- Frames two solar modules on a folding wing and supports the wing's two spring strips at the root.
- Datum: root edge x = 0, mid-width y = 0, upper face of the backing board z = 0.
- Modules 37 (x) by 68 (y) by 2 high, centred at x = 21.5 and 62.5. Nothing may stand above them.
- Backing board 84 x 75 x 0.8, open at the root for 3.2 in x and 20.5 in y round y = ±23.25.
- Tubular rivets 1.2 across at x = 1.5, 42 and 82.5, y = 0 and ±36, flared to 1.8 on top.
- Strips at y = ±23.25, hollow up, inner radius 15, upper side of the crown at z = -2.3. Their clamps are 15.5 wide.
- A tie line pulls about 0.5 N at the middle tip rivet.
- Yearly need: 80.

The upper side is a flat frame, but the root needs curved seats below it. Printed PA12 gives both in one piece without a mould.

The frame is 84 x 75 x 1.7 mm, so it lies 0.3 mm below the module faces. Its windows are 37.4 x 68.4 mm, with 0.2 mm round each module. That leaves bars of 3.3 mm at the sides, 3.6 mm in the middle and 2.8 mm at root and tip. The bars are slender, but nine rivets tie them to the board, and the line pulls with only about 0.5 N. The rivet holes are 1.4 mm, countersunk for the flare.

Under the root bar, two convex saddles reach down through the board's openings and fill the hollow of each strip. Beside them, 1.5 mm radii lead the underside into the clamps, with 0.2 mm left free on each side of a clamp.

CAD program (CadQuery, mm):

```python
"""Wing frame. Two windows for the modules; under the root bar, a convex saddle for each tape and a blend on each side of its clamp."""

import cadquery as cq

RIVET_CLEAR = 1.4
RIVET_FLARE = 1.8
PLAY = 0.2
MODULE_L = 68
MODULE_W = 37
TAPE_PITCH = 46.5
TAPE_T, TAPE_R = 0.1, 15
SADDLE_W = 13.5
FENCE_T = 1
BLEND_R, BLEND_LAND = 1.5, 0.4  # from a wing's underside into its clamps
NUT_H = 1.5
WING_L, WING_W, WING_R = 84, 75, 0.8
WING_FRAME_T, WING_BOARD_T = 1.7, 0.8
WING_Z = TAPE_T + NUT_H
MODULE_PITCH = 41
FIXING_EDGE = 1.5
MODULE_XS = [WING_L / 2 + side * MODULE_PITCH / 2 for side in (-1, 1)]
ROOT_BAR = MODULE_XS[0] - MODULE_W / 2 - PLAY
BLEND_Y = SADDLE_W / 2 + FENCE_T + PLAY + BLEND_LAND + BLEND_R
FIXINGS = [(x, side * (WING_W / 2 - FIXING_EDGE)) for x in (FIXING_EDGE, WING_L / 2, WING_L - FIXING_EDGE) for side in (-1, 0, 1)]
TAPE_YS = [-TAPE_PITCH / 2, TAPE_PITCH / 2]

windows = (
    cq.Workplane("XY")
    .pushPoints([(x, 0) for x in MODULE_XS])
    .rect(MODULE_W + 2 * PLAY, MODULE_L + 2 * PLAY)
    .extrude(WING_FRAME_T)
)

tape_rounds = (
    cq.Workplane("YZ")
    .pushPoints([(y, TAPE_R + TAPE_T - WING_Z - WING_BOARD_T) for y in TAPE_YS])
    .circle(TAPE_R)
    .extrude(ROOT_BAR)
)
saddles = (
    cq.Workplane("YZ")
    .pushPoints([(y, -(WING_Z + WING_BOARD_T) / 2) for y in TAPE_YS])
    .rect(SADDLE_W, WING_Z + WING_BOARD_T)
    .extrude(ROOT_BAR)
    .intersect(tape_rounds)
)

clamps = (
    cq.Workplane("YZ")
    .pushPoints([(y, -WING_BOARD_T - BLEND_R / 2) for y in TAPE_YS])
    .rect(SADDLE_W + 2 * (FENCE_T + PLAY), BLEND_R)
    .extrude(ROOT_BAR)
)
blend_rounds = (
    cq.Workplane("YZ")
    .pushPoints([(y + side * BLEND_Y, -WING_BOARD_T - BLEND_R) for y in TAPE_YS for side in (-1, 1)])
    .circle(BLEND_R)
    .extrude(ROOT_BAR)
)
blends = (
    cq.Workplane("YZ")
    .pushPoints([(y, -(WING_BOARD_T + BLEND_R) / 2) for y in TAPE_YS])
    .rect(2 * BLEND_Y, WING_BOARD_T + BLEND_R)
    .extrude(ROOT_BAR)
    .cut(clamps)
    .cut(blend_rounds)
)

frame = (
    cq.Workplane("XY")
    .box(WING_L, WING_W, WING_FRAME_T, centered=(False, True, False))
    .edges("|Z")
    .fillet(WING_R)
    .cut(windows)
    .union(saddles)
    .union(blends)
    .faces(">Z")
    .workplane(origin=(0, 0, 0))
    .pushPoints(FIXINGS)
    .cskHole(RIVET_CLEAR, RIVET_FLARE, 90)
)

result = frame
```
